Pulling this key out must disarm a robotic mower's blades and wheels. The owner does it by hand, often in wet gloves, before turning the machine over.

Datum: the key's seat in the mower's tail cover, heights along the vertical axis.
- The cover has a Ø10.4 mm hole with a cross slot 2.6 × 14.8 mm. The sleeve round the hole ends 14 mm below the seat.
- A soft O-ring, 22 × 2 mm, lies on the seat and is to be squeezed by a fifth.
- A sealed lid lies 47 mm below the seat, with a Hall sensor under it. The key brings a Ø6 × 3 mm magnet within 1 mm of that lid.
- An antenna's side wall stands 13 mm from the axis, between 23 and 47 mm below the seat.
- It must lock and release with a quarter turn, and take a cord.
- Rain, sun; 50,000 a year.

A twist lock suits the slotted hole. A 2 mm spring pin through the shank passes the slot and, after a quarter turn, sits under the sleeve's end. The pin's hole is 15.05 mm below the seat, which leaves 0.05 mm there for the O-ring to take up. It is drilled after moulding, so the mould needs no side core.

The Ø30 flange stops 1.6 mm above the seat and so squeezes the 2 mm ring to 80%. The shank tapers to Ø9.2 and ends 0.8 mm above the lid, with the magnet's pocket in its tip. It is hollow, which keeps its walls between 1.5 and 3 mm.

Glue keeps the magnet from rattling, but it can't be all that holds it. In a pocket open below, a magnet whose glue lets go could stay on the lid when the key is pulled, and the mower would stay armed. So a rim closes under the magnet and reaches 0.4 mm over its edge. It is moulded as a straight collar, 0.52 mm thick and 0.55 mm high, which lets the magnet in from below; then it is rolled inward hot, to a lip 0.3 mm thick. The punch touches the rim alone, as a common neodymium magnet weakens for good above some 80 °C. The magnet lies 0.8 mm above the lid, and the rim clears the lid by 0.5 mm.

The grip stands 14 mm above the seat. Eight ribs and two lugs give wet fingers a hold, and one lug has a 3 mm hole for the cord. ASA stands the sun, and one moulding makes all of it.

The model, in CadQuery:

```python
"""Safety key. Safety key: a twist lock, with its magnet just over the lid.

z = 0 is the ground under the mower, 295 mm below the key's seat."""

import math
import cadquery as cq

KEY_SEAT_Z = 295
KEY_TOP = 309
KEY_PIN_Z = KEY_SEAT_Z - 15.05
LID_Z = 248


def lean(height, draft):
    return abs(height) * math.tan(math.radians(draft))


def ear(u, v, toward, z0, z1, r=6, reach=11, draft=1.5):
    """A lug at (u, v) that widens toward its root, which lies that many degrees round."""
    tip = (
        cq.Sketch()
        .polygon([(-r, -r * 0.85), (reach, -r * 1.35), (reach, r * 1.35), (-r, r * 0.85), (-r, -r * 0.85)])
        .vertices("<X")
        .fillet(r * 0.9)
    )
    return (
        cq.Workplane("XY")
        .placeSketch(tip)
        .extrude(z1 - z0, taper=draft)
        .rotate((0, 0, 0), (0, 0, 1), toward)
        .translate((u, v, z0))
    )


KEY_TIP_Z = LID_Z + 0.8  # end of the shank, and the magnet's lower face
drilled = True
closed = True  # the rim under the magnet is rolled in hot; it is moulded as a straight collar
if closed:
    rim = [(3.6, KEY_TIP_Z), (3.6, KEY_TIP_Z - 0.3), (2.6, KEY_TIP_Z - 0.3), (2.6, KEY_TIP_Z)]
else:
    rim = [(3.6, KEY_TIP_Z), (3.6, KEY_TIP_Z - 0.55), (3.08, KEY_TIP_Z - 0.55)]

z = KEY_SEAT_Z + 1.6
key = (
    cq.Workplane("XZ")
    .polyline([(0, KEY_TOP), (11.5, KEY_TOP), (12, z + 2.5), (15, z + 2.5), (15, z), (9.5, z), (9.2, KEY_TOP - 2.5), (5.1, KEY_TOP - 2.5),
               (4.6, KEY_TIP_Z), *rim, (3.08, KEY_TIP_Z), (3.08, KEY_TIP_Z + 3), (2.6, KEY_TIP_Z + 3), (2.1, KEY_TOP - 2.5), (0, KEY_TOP - 2.5)])
    .close()
    .revolve(360, (0, 0, 0), (0, 1, 0))
)
key = key.faces(">Z").edges("%CIRCLE").fillet(1.5)
key = key.edges(cq.selectors.RadiusNthSelector(-1)).edges(">Z").fillet(1)

# finger ribs
rib_height = KEY_TOP - 2 - (z + 2.5)
rib = cq.Solid.makeCone(1.2 + lean(rib_height, 1), 1.2, rib_height)
key = key.union(
    cq.Workplane("XY", origin=(0, 0, z + 2.5))
    .polarArray(11.6, 0, 360, 8, rotate=False)
    .eachpoint(lambda loc: rib.moved(loc), True)
)

for y, toward in ((15.5, 270), (-14, 90)):
    key = key.union(ear(0, y, toward, z, z + 2.5, 4, 4))

# for a lanyard
key = key.cut(cq.Workplane(obj=cq.Solid.makeCone(1.5, 1.5 + lean(2.5, 0.7), 2.5, cq.Vector(0, 16, z))))

if drilled:
    key = key.cut(cq.Workplane("YZ", origin=(0, 0, KEY_PIN_Z)).circle(1).extrude(8, both=True))

result = key
```
